- Carries the idler wheel of a toothed-belt axis and lets the belt be tensioned, then locked.
- Datum: on the body's floor, under the wheel's nominal axis; x points to the end plate.
- Floor: a groove 59 wide with sides 2 high; two M5 threads at x 31.5, y ±10.
- Wheel: 43 over its flanges, 39.6 wide with bearings and spacers, on a 12 mm axle at z 24. The axle must not turn.
- Belt: 30 wide, leaves toward −x; its lower run passes 3.8 above the floor.
- End plate: inner face at x 46.5, with clearance holes for M5 at y ±24.6, z 24.
- Adjustment: at least 6 toward the plate and 2 back.
- Load: 1765 N toward −x.
- Room: 61 wide between buffers ahead of the wheel, 49 high.
- 300 a year.

The wheel's flanges run 2.5 above the floor, so nothing useful fits beneath them. The holder is therefore a fork: two legs beside the wheel, joined by an 8 mm foot that starts 19 behind the axle.

It is milled from 6061, with the axle holes reamed in line. At 58.4 wide it slides in the 59 groove and is steered by its sides. The legs are 9.2 thick and 40 apart, which leaves the wheel 0.4 of side play. Each has an M5 thread 20 deep, level with the axle, so the pull doesn't tip the fork. A screw carries 1765 / 2 = 883 N, about 62 MPa over its 14.2 mm² stress area.

Two slots in the foot give 6.5 of take-up and 2.5 of let-off. At full take-up 1 mm remains to the end plate. A set screw from the top of one leg stops the axle turning.

The model, in FreeCAD:

```python
"""Idler holder. A fork that slides on the body's floor; the origin lies under the axle."""

import FreeCAD as App
import Part
from FreeCAD import Vector

PITCH = {3: 0.5, 4: 0.7, 5: 0.8, 6: 1.0, 8: 1.25}
CORE = {3: 2.5, 4: 3.3, 5: 4.2, 6: 5.0, 8: 6.8}
CLEAR = {3: 3.4, 4: 4.5, 5: 5.5, 6: 6.6}
LEAD_IN = 0.5
FLOOR_Z = 12
SHAFT_Z = 36
IDLER_BEARING = (12, 28, 8)
FORK_W, FORK_GAP, FORK_H, FORK_X, FORK_FOOT_X, FORK_FOOT_H = 58.4, 40, 36, (-12, 39), 19, 8
TENSION_Y, TENSION_THREAD = (FORK_W + FORK_GAP) / 4, 20
LOCK_X, LOCK_Y, TAKE_UP, LET_OFF = 31.5, 10, 6.5, 2.5  # pretension and the belt's tolerance use 2.4 of the take-up; a tooth of belt is 2.5
LOCK_SLOT = (LOCK_X - TAKE_UP, LOCK_X + LET_OFF)


def block(x0, x1, y0, y1, z0, z1):
    return Part.makeBox(x1 - x0, y1 - y0, z1 - z0, Vector(x0, y0, z0))


def upright_edges(box):
    """The vertical edges of a box, whose centres lie at half its height."""
    middle = box.BoundBox.Center.z
    return [e for e in box.Edges if abs(e.CenterOfMass.z - middle) < 1e-3]


def slot(x0, x1, y, width, height):
    """A slot along x, from centre x0 to centre x1."""
    r = width / 2
    wire = Part.Wire([
        Part.LineSegment(Vector(x0, y - r, 0), Vector(x1, y - r, 0)).toShape(),
        Part.Arc(Vector(x1, y - r, 0), Vector(x1 + r, y, 0), Vector(x1, y + r, 0)).toShape(),
        Part.LineSegment(Vector(x1, y + r, 0), Vector(x0, y + r, 0)).toShape(),
        Part.Arc(Vector(x0, y + r, 0), Vector(x0 - r, y, 0), Vector(x0, y - r, 0)).toShape(),
    ])
    return Part.Face(wire).extrude(Vector(0, 0, height))


def drilled(d, depth, point, normal):
    return Part.makeCylinder(d / 2, depth, point, -normal)


def countersunk(d, point, normal):
    return Part.makeCone(d / 2, 0, d / 2, point, -normal)


def tapped(size, depth, point, normal):
    """A blind thread; the core hole runs two pitches further."""
    return [
        drilled(size, depth, point, normal),
        drilled(CORE[size], depth + 2 * PITCH[size], point, normal),
    ]


def fork_throat():
    throat = block(FORK_X[0] - 15, FORK_FOOT_X, -FORK_GAP / 2, FORK_GAP / 2, 0, FORK_FOOT_H)
    corners = [e for e in upright_edges(throat) if abs(e.CenterOfMass.x - FORK_FOOT_X) < 1e-3]
    return throat.makeFillet(6.5, corners)


axle_z = SHAFT_Z - FLOOR_Z
fork = block(*FORK_X, -FORK_W / 2, FORK_W / 2, 0, FORK_H)
fork = fork.makeFillet(1, upright_edges(fork))

cuts = [
    block(*FORK_X, -FORK_GAP / 2, FORK_GAP / 2, FORK_FOOT_H, FORK_H),
    fork_throat(),
]
for s in (-1, 1):
    cuts.append(slot(*LOCK_SLOT, s * LOCK_Y, CLEAR[5], FORK_FOOT_H))
for s in (-1, 1):
    point, normal = Vector(0, s * FORK_W / 2, axle_z), Vector(0, s, 0)
    cuts.append(drilled(IDLER_BEARING[0], FORK_W / 2, point, normal))
    cuts.append(countersunk(IDLER_BEARING[0] + 2 * LEAD_IN, point, normal))
for s in (-1, 1):
    cuts += tapped(5, TENSION_THREAD, Vector(FORK_X[1], s * TENSION_Y, axle_z), Vector(1, 0, 0))
cuts.append(drilled(4, FORK_H - axle_z, Vector(0, TENSION_Y, FORK_H), Vector(0, 0, 1)))

for tool in cuts:
    fork = fork.cut(tool)

result = fork.removeSplitter()
Part.show(result)
```
